The socket is the first piece of a toy arm, which a child plugs onto the body and turns by hand. Datum: arm centreline, x = 0 at the body's collar. The spigot is 12 mm round at x = 0, narrows by 0.7° a side and is 12 long, with an O-ring 9.5 x 1.5 at x = 9.8. Jaws reach out of it to x = 13.2, within 3.6 of the centreline. They grip a 2 mm cord whose 3.8 mm collar must stop at x = 16.2. The next link hinges on a 1.5 mm pin at x = 26.5, 4.3 below the centreline, and swings 86° up and 22° down. Its fork is 6.6 wide with cheeks of 2.4 radius; a pocket behind has its roof 1.2 above the pin. A 0.3 mm leaf spring in that link presses up under your end. Outside, the arm tapers from 15 square to 13.4 at the pin. Tug: 70 N. 800,000 a year.

Plugging in should click, and the angle a child sets should stay. The bore has 0.1 mm of play round the spigot, a 2 mm lead-in cone, and a groove only 0.08 mm deep for the O-ring. That is shallow enough to strip off the mould's core, so polypropylene needs just one slide, for the pin's hole. Behind the spigot a room of 3.7 mm radius lets the jaws open, and a 1.2 mm wall with a 2.5 mm hole stops the cord's collar.

The hinge is a closed eye, 6.4 mm wide. Its radius is 2.1 mm, less than the cheeks' 2.4 by the leaf that lies under it. In a 70 N tug it has 6.4 × (4.2 − 1.7) = 16 mm², so 4.4 MPa. The eye runs on into a nose 4 mm long. Its top is sloped by 22°, so it lies flat on the pocket's roof at the lower stop, and its rounded end is the cam for the leaf. A tick underneath marks the usual setting.

The part in build123d (millimetres):

```python
"""Socket."""

import functools
import math
from build123d import *

DRAFT, SHUT_OFF = 0.7, 3  # degrees: of a wall; of a window's edge, along which steel shuts on steel
PLAY = 0.2  # across a moulded running fit
LEAD_IN = 0.3  # chamfer on bores, pegs and shafts
KNURL_PRESS = 0.1
LINKS = ["Socket", "Shoulder link", "Second link", "Third link", "Fourth link", "Tip link"]
LINK_L = [26.5, 29, 26, 26, 25.5, 24.5]  # hinge to hinge
ARM_ROOT, ARM_TIP = 15, 5.6  # across the flats
CORNER = 0.18  # chamfer, as a part of the width
SEAM_AT, SEAM_W, SEAM_DEPTH = [None, 17, 14.5, 14.5, 13.5, None], 0.7, 0.2  # the line round each middle link
NOTCH = [86, 96, 96, 96, 96]  # degrees: the lift notch on top, then the four curl notches
BACK_STOP = [22, 97, 97, 97, 97]  # degrees past straight: a curled arm still reaches the floor, and the curl hinges fold away from a touch
KNUCKLE = [2.4, 1.75, 1.75, 1.75, 1.75]
TONGUE_W, KNUCKLE_GAP = [6.4, 4.6, 4, 3.4, 2.8], 0.25  # the smallest eye bears 14 MPa under a pull of 70 N
HINGE_PIN_D, HINGE_PIN_L, PIN_COVER = 1.5, [10, 8, 8, 6, 6], 0.85  # knurled, in holes that are blind on top
NOSE_L, NOSE_TOP = 4, 1.2  # the socket's tongue ends in an arc about the hinge: it is the cam for the leaf, and the lift's back stop for 0.4 N m
POCKET_RIM = 0.6  # only the rim of the nose's pocket leans, so that the fork still guides the tongue
LEAF_W, LEAF_T = 5.6, 0.3  # it presses the arm on the floor with 7 to 10 N mm, and gives way when the curl is held
LEAF_TAIL_W = 3.2
LEAF_KNEE = 4.9
LEAF_HELD, LEAF_END, LEAF_LIP = 16.5, 21.5, 0.6  # its grooves, from the lift hinge
LEAF_HEEL = 15.5
LEAF_RISE = 0.5
MOUTH_W, MOUTH_ROOF = [6, 5.2, 4.6, 3.8, 3.2], [3.9, 3.4, 3.1, 3.1, 3.1]  # the channel in each notch; its roof from the arm's middle
GUIDE_AT, GUIDE, FUNNEL_L, FLARE = [17.4, 21, 8, 13, 13, 20], 2.5, 8, 0.25  # each channel narrows to a guide for the tendon
LEVER, SHOULDER_RISE = 3.3, 0.2  # the guides from the next curl hinge; the shoulder's above the arm's middle
RELIEF_L = 8  # the last notch's mouths are open to the front, so that the tendon bends as easily there
SPIGOT_D = 12
SPIGOT_L = 12
O_RING_AT = 9.8
CATCH, SOCKET_LEAD_IN = 0.08, 2  # the socket's groove, into which the O-ring clicks; the cone in its mouth
ROOM_R, THROAT_L = 3.7, 1.2  # the socket's room for the slider's jaws, and the wall at its end
BEAD_STEM_D = 3.2
BEAD_STEM_L = 4.5
MARK_L, MARK_W, MARK_H = 2.6, 0.6, 0.3  # ticks engraved under socket and collar meet at the usual setting, with the arm turned 8° from upright
BARB_H = 0.3
BARB_BITE = 0.15
UP = (Align.CENTER, Align.CENTER, Align.MIN)


def tan(degrees):
    return math.tan(math.radians(degrees))


def polar(radius, degrees):
    return Vector(radius * math.cos(math.radians(degrees)), radius * math.sin(math.radians(degrees)))


def pin(d, low, high, mode=Mode.ADD):
    """A journal, seat or pin hole along z, without draft."""
    with Locations((0, 0, low)):
        Cylinder(d / 2, high - low, align=UP, mode=mode)


def rib(length, width, foot, tip, mode=Mode.ADD, lean=DRAFT):
    """A rib or cored slot along z: length by width at its tip; toward its foot it is longer by the draft, and wider by the lean."""
    with BuildPart() as wedge:
        for z, run in ((foot, 2 * abs(tip - foot)), (tip, 0)):
            with BuildSketch(Plane.XY.offset(z)):
                Rectangle(length + run * tan(DRAFT), width + run * tan(lean))
        loft(ruled=True)
    add(wedge.part, mode=mode)


TIP = len(LINKS) - 1
CUT = 30  # how far a notch's outline reaches past the link


def width(n, x=0):
    """Across the flats of link n, x beyond its root."""
    return ARM_ROOT + (ARM_TIP - ARM_ROOT) * (sum(LINK_L[:n]) + x) / sum(LINK_L)


def hinge_plane(j, x=0):
    """Hinge j, from link j to link j + 1: z is its axis and y points into its notch."""
    back = KNUCKLE[j] - width(j + 1) / 2
    return Plane((x, 0, back), (1, 0, 0), (0, -1, 0)) if j == 0 else Plane((x, back, 0), (1, 0, 0), (0, 0, 1))


def along_arm(j, x=0):
    """The same place, with z along the arm and x along the hinge."""
    return hinge_plane(j, x).location * Rot(0, 90, 0)


def arm_section(n, x, less=0):
    """A chamfered square."""
    half = width(n, x) / 2 - less
    flat = half * (1 - 2 * CORNER)
    with BuildSketch(Plane.YZ.offset(x)) as section:
        Polygon(*[Vector(half, way * flat).rotate(Axis.Z, 90 * side) for side in range(4) for way in (-1, 1)], align=None)
    return section.sketch


def root_notch(n):
    """Half a notch at the root of link n. It leaves a fork of two round cheeks."""
    j, r = n - 1, KNUCKLE[n - 1]
    lean, slope = (SHUT_OFF if j == 0 else 0), tan(NOTCH[j] / 2)  # the long land on the shoulder's cheeks leans
    top = r / math.cos(math.radians(lean)) / (1 - slope * tan(lean))
    with BuildPart() as notch:
        with BuildSketch(hinge_plane(j)):
            Polygon(polar(r, 90 + lean), (top * slope, top), polar(CUT, 90 - NOTCH[j] / 2), (-CUT, CUT), (-CUT, -CUT), (-0.3 * r, -CUT), (-0.3 * r, 0), (0, 0), align=None)
            Circle(r, mode=Mode.SUBTRACT)
        extrude(amount=CUT, both=True)
        with Locations(along_arm(j)):
            rib(TONGUE_W[j] + PLAY, CUT, -2 * r, r + KNUCKLE_GAP)
    return notch.part


def end_notch(n):
    """Half a notch at the outer end of link n, with room for the next link's cheeks."""
    gap = KNUCKLE[n] + KNUCKLE_GAP
    with BuildPart() as notch:
        with BuildSketch(hinge_plane(n, LINK_L[n])):
            Polygon((-gap, gap / tan(NOTCH[n] / 2)), (-gap, -CUT), (CUT, -CUT), (CUT, CUT), polar(CUT, 90 + NOTCH[n] / 2), align=None)
        extrude(amount=CUT, both=True)
    return notch.part


def eye_radius(j):
    """The socket's eye is smaller than the cheeks by the leaf that lies under it."""
    return KNUCKLE[j] - (LEAF_T if j == 0 else 0)


def tongue(n):
    """The closed eye at the outer end of link n. The socket's runs on into a nose, whose top is level at the back stop."""
    r, root, reach = eye_radius(n), -KNUCKLE[n] - 2 * KNUCKLE_GAP, KNUCKLE[n] if n else NOSE_L
    with BuildPart() as eye:
        with BuildSketch(hinge_plane(n, LINK_L[n])) as outline:
            Rectangle(-root, 2 * r, align=(Align.MAX, Align.CENTER))
            Circle(r)
            if n == 0:
                top = Vector(0, NOSE_TOP).rotate(Axis.Z, -BACK_STOP[0])
                Polygon((0, -r), Vector(0, -r) + polar(2 * reach, DRAFT), top + polar(2 * reach, -BACK_STOP[0]), top, align=None)
                Circle(reach, mode=Mode.INTERSECT)
                fillet(outline.vertices().sort_by_distance((reach, -r, 0))[0], 0.6)
        extrude(amount=TONGUE_W[n], both=True)
        with BuildSketch(hinge_plane(n, LINK_L[n]) * Rot(90, 0, 0)):  # drafted, with a lead-in for the fork
            half, slim = TONGUE_W[n] / 2, (reach - root) * tan(DRAFT)
            side = [(root, half), (reach - 0.5, half - slim), (reach + 0.1, half - slim - LEAD_IN)]
            Polygon(*[(x, -y) for x, y in side], *side[::-1], align=None)
        extrude(amount=2 * r, both=True, mode=Mode.INTERSECT)
    return eye.part


def pin_top(j):
    """Where hinge j's pin ends, along its axis."""
    return min(HINGE_PIN_L[j] / 2, width(j + 1) / 2 - PIN_COVER)


def pin_holes(n):
    """The pin is tight in the cheeks at the link's root, and free in the eye at its end."""
    with BuildPart() as holes:
        if n > 0:
            with Locations(hinge_plane(n - 1)):
                pin(HINGE_PIN_D - KNURL_PRESS, -ARM_ROOT, pin_top(n - 1))
        if n < TIP:
            with Locations(hinge_plane(n, LINK_L[n])):
                pin(HINGE_PIN_D + PLAY, -ARM_ROOT, TONGUE_W[n] / 2)
    return holes.part


def lane(n):
    """The middle of the tendon's guide in link n, as y and z."""
    return (hinge_plane(n).origin.Y + LEVER if 0 < n < TIP else 0), (SHOULDER_RISE if n == 1 else 0)


def mouth(n, j):
    """The channel of link n in notch j: its spans in y and z."""
    floor = eye_radius(j) + KNUCKLE[j] - width(j + 1) / 2 + 0.05
    if j < n and n in (1, TIP):  # over the nose's stop; down to the bead's level
        floor = lane(n)[1] - GUIDE / 2 - FLARE
    spans = (floor, MOUTH_ROOF[j]), (-MOUTH_W[j] / 2, MOUTH_W[j] / 2)
    return spans[::-1] if j == 0 else spans


def guide(n):
    """Likewise the guide: a slot that holds the tendon toward the curl hinges."""
    y, z = lane(n)
    across = MOUTH_W[n] / 2 - FLARE if n < TIP else GUIDE / 2
    return (y - GUIDE / 2, y + GUIDE / 2), (z - GUIDE / 2 if n == 1 else -across, across)


def passage(*stations):
    """A way through rounded rectangles; each station is x, the spans in y and z, and how much less it is all round."""
    with BuildPart() as way:
        for x, (ys, zs), less in stations:
            with BuildSketch(Plane.YZ.offset(x)):
                with Locations((sum(ys) / 2, sum(zs) / 2)):
                    RectangleRounded(ys[1] - ys[0] - 2 * less, zs[1] - zs[0] - 2 * less, 0.8)
        loft(ruled=True)
    return way.part


def inlet(n):
    """The channel from the root of link n to its guide, with the funnel that leads the tendon in."""
    funnel = GUIDE_AT[n] - FUNNEL_L
    straight = [(funnel, mouth(n, n - 1), funnel * tan(DRAFT))] if n == 1 else []
    with BuildPart() as way:
        add(passage((0, mouth(n, n - 1), 0), *straight, (GUIDE_AT[n], guide(n), 0)))
        if n == TIP:
            with Locations(along_arm(n - 1) * Pos(0, LEVER + GUIDE / 2)):
                rib(GUIDE, GUIDE, 0, RELIEF_L)
    return way.part


def outlet(n):
    """The channel from the guide of link n to its outer end."""
    first = (mouth(n, n), (LINK_L[n] - GUIDE_AT[n]) * tan(DRAFT)) if n == 0 else (guide(n), 0)
    with BuildPart() as way:
        add(passage((GUIDE_AT[n], *first), (LINK_L[n], mouth(n, n), 0)))
        if n == TIP - 1:
            with Locations(along_arm(n, LINK_L[n]) * Pos(0, LEVER + GUIDE / 2)):
                rib(GUIDE, GUIDE, 0, -RELIEF_L)
    return way.part


def on_spigot(x, more=0):
    """A point of the spigot's taper, x beyond the socket's root."""
    return Vector(x, SPIGOT_D / 2 - x * tan(DRAFT) + more)


def socket_bore():
    """The seat on the spigot, and behind it room for the slider's jaws. The ball's collar stops against its end."""
    play, depth, wall = PLAY / 2, SPIGOT_L + 0.3, GUIDE_AT[0] - THROAT_L
    groove = [on_spigot(O_RING_AT + x, play + more) for x, more in ((-1, 0), (-0.5, CATCH), (0.5, CATCH), (1, 0))]
    with BuildPart() as bore:
        with BuildSketch():
            Polygon((0, 0), on_spigot(0, play + 0.5), on_spigot(SOCKET_LEAD_IN, play), *groove, on_spigot(depth, play), (depth + 1.2, ROOM_R + 0.1), (wall, ROOM_R),
                    (wall, GUIDE / 2 + LEAD_IN), (wall + LEAD_IN, GUIDE / 2), (GUIDE_AT[0], GUIDE / 2), (GUIDE_AT[0], 0), align=None)
        revolve(axis=Axis.X)
    return bore.part


def socket_tick():
    with BuildPart() as tick:
        with Locations((0, 0, MARK_H - ARM_ROOT / 2)):
            Box(MARK_L, MARK_W, MARK_H, align=(Align.MIN, Align.CENTER, Align.MAX))
    return tick.part


def bead_seat():
    with BuildPart() as seat:
        with Locations(Plane.YZ.offset(LINK_L[TIP])):
            pin(BEAD_STEM_D - PLAY, -BEAD_STEM_L, 0)
    return seat.part


LEAF_LEVEL = LEAF_KNEE * tan(BACK_STOP[0]) - eye_radius(0) / math.cos(math.radians(BACK_STOP[0])) - LEAF_T
LEAF_PLACE = hinge_plane(0).location * Pos(LEAF_KNEE, LEAF_LEVEL - (LEAF_HEEL - LEAF_KNEE) * tan(LEAF_RISE)) * Rot(-90, 0, 0)


def leaf_room():
    """Under the shoulder: the nose's pocket with the stop for its roof, the leaf's way, and the grooves that hold it."""
    with BuildPart() as room:
        with Locations(along_arm(0) * Pos(0, NOSE_TOP - CUT / 2)):
            rib(TONGUE_W[0] + PLAY, CUT, NOSE_L - 4, NOSE_L + 0.6)
        with Locations(Pos(0, 0, POCKET_RIM - width(1) / 2 - CUT / 2) * Rot(0, 90, 0)):
            rib(CUT, TONGUE_W[0] + PLAY, -KNUCKLE[0], NOSE_L + 0.6, lean=SHUT_OFF)
        with Locations(LEAF_PLACE * Pos(-LEAF_KNEE, 0) * Rot(0, 90, 0)):
            with Locations((-LEAF_T / 2, 0)):
                rib(LEAF_T + PLAY, LEAF_W + 2 * BARB_H, 0, LEAF_HELD)
            with Locations((CUT / 2 - LEAF_T, 0)):
                rib(CUT, LEAF_W - 2 * (LEAF_LIP + (LEAF_END - LEAF_HELD) * tan(SHUT_OFF)), 0, LEAF_END, lean=SHUT_OFF)
        with BuildSketch(LEAF_PLACE * Pos(-LEAF_KNEE, 0)):
            side = [(x, wide / 2 + BARB_H - BARB_BITE) for x, wide in ((LEAF_HELD, LEAF_W), (LEAF_END - 1, LEAF_W), (LEAF_END, LEAF_TAIL_W))]
            Polygon(*[(x, -y) for x, y in side], *side[::-1], align=None)
        extrude(amount=LEAF_T)
    return room.part


@functools.cache
def arm_link(n):
    stations = [(-KNUCKLE[n - 1] - 1 if n else 0, 0), (LINK_L[n], 0)]
    if SEAM_AT[n]:
        stations[1:1] = [(SEAM_AT[n] - SEAM_W / 2, 0), (SEAM_AT[n], SEAM_DEPTH), (SEAM_AT[n] + SEAM_W / 2, 0)]
    with BuildPart() as link:
        loft([arm_section(n, x, less) for x, less in stations], ruled=True)
        if n == TIP:
            chamfer(link.faces().sort_by(Axis.X)[-1].edges(), 0.3)
            add(bead_seat(), mode=Mode.SUBTRACT)
        else:
            add(end_notch(n), mode=Mode.SUBTRACT)
            add(tongue(n))
            add(outlet(n), mode=Mode.SUBTRACT)
        add([root_notch(n), inlet(n)] if n else socket_bore(), mode=Mode.SUBTRACT)
        if n == 0:
            add(socket_tick(), mode=Mode.SUBTRACT)
        if n == 1:
            add(leaf_room(), mode=Mode.SUBTRACT)
        add(pin_holes(n), mode=Mode.SUBTRACT)
    return link.part


result = arm_link(0)
```
